We need the upright that carries the wafer robot's vertical lift inside a grinding machine. It stands on a steel cross beam 100 mm wide.

Datum: top of the beam, on its centreline, below the robot.

- The lift is a bought slide 86 mm wide. Its flat back stands 40 mm in front of the datum and covers heights 117 to 557 mm.
- Four M6 screws hold it, 15 mm either side of centre at heights 162 and 512 mm. They reach 6 mm past its back.
- A deck passes overhead; its underside is at 568 mm.

The lift pushes up or down with 2000 N at most, along a line 96 mm in front of its back. The robot places wafers, so the post should give no more than a few tenths of a millimetre. Dry, indoors. 40 a year.

The load line is 136 mm from the post's centreline, so the post sees 2000 × 0.136 = 272 Nm of bending. A rectangular hollow section of 100 × 80 × 5 mm in S235 takes that at about 7 MPa. Stiffness is what matters, and the top moves only about 0.12 mm.

The 80 mm side runs front to back. That puts the front wall exactly at the lift's back plane and leaves 10 mm of beam before and behind for the weld.

The post is cut to 557 mm, level with the top of the lift and 11 mm under the deck. The four M6 threads go through the front wall only. Its 5 mm give five turns, and the screws reach right through it. Sawing, drilling and tapping in a jig is all the work there is, since the stock section already has the shape.

CAD program (OpenSCAD, mm):

```openscad
// Robot post.

$fn = 96;
eps = 0.01;

SOLE_TOP = 113;
BEAM = 100;
BEAM_WALL = 5;
WIDE_TUBE = 80;
FLOOR = SOLE_TOP + BEAM;
LIFT_Z = 330;
LIFT_LENGTH = 440;
LIFT_HOLES = [for (x = [-15, 15], z = [45, 395]) [x, z]];

module rect(w, h, r) {
    offset(r = r)
        square([w - 2 * r, h - 2 * r], center = true);
}

module tube(length, w, h, wall) {
    linear_extrude(height = length)
        difference() {
            rect(w, h, 1.5 * wall);
            rect(w - 2 * wall, h - 2 * wall, wall / 2);
        }
}

difference() {
    tube(LIFT_Z + LIFT_LENGTH - FLOOR, BEAM, WIDE_TUBE, BEAM_WALL);

    // tapped M6
    for (p = LIFT_HOLES)
        translate([p[0], 0, LIFT_Z + p[1] - FLOOR])
            rotate([90, 0, 0])
                cylinder(d = 6, h = WIDE_TUBE / 2 + eps);
}
```
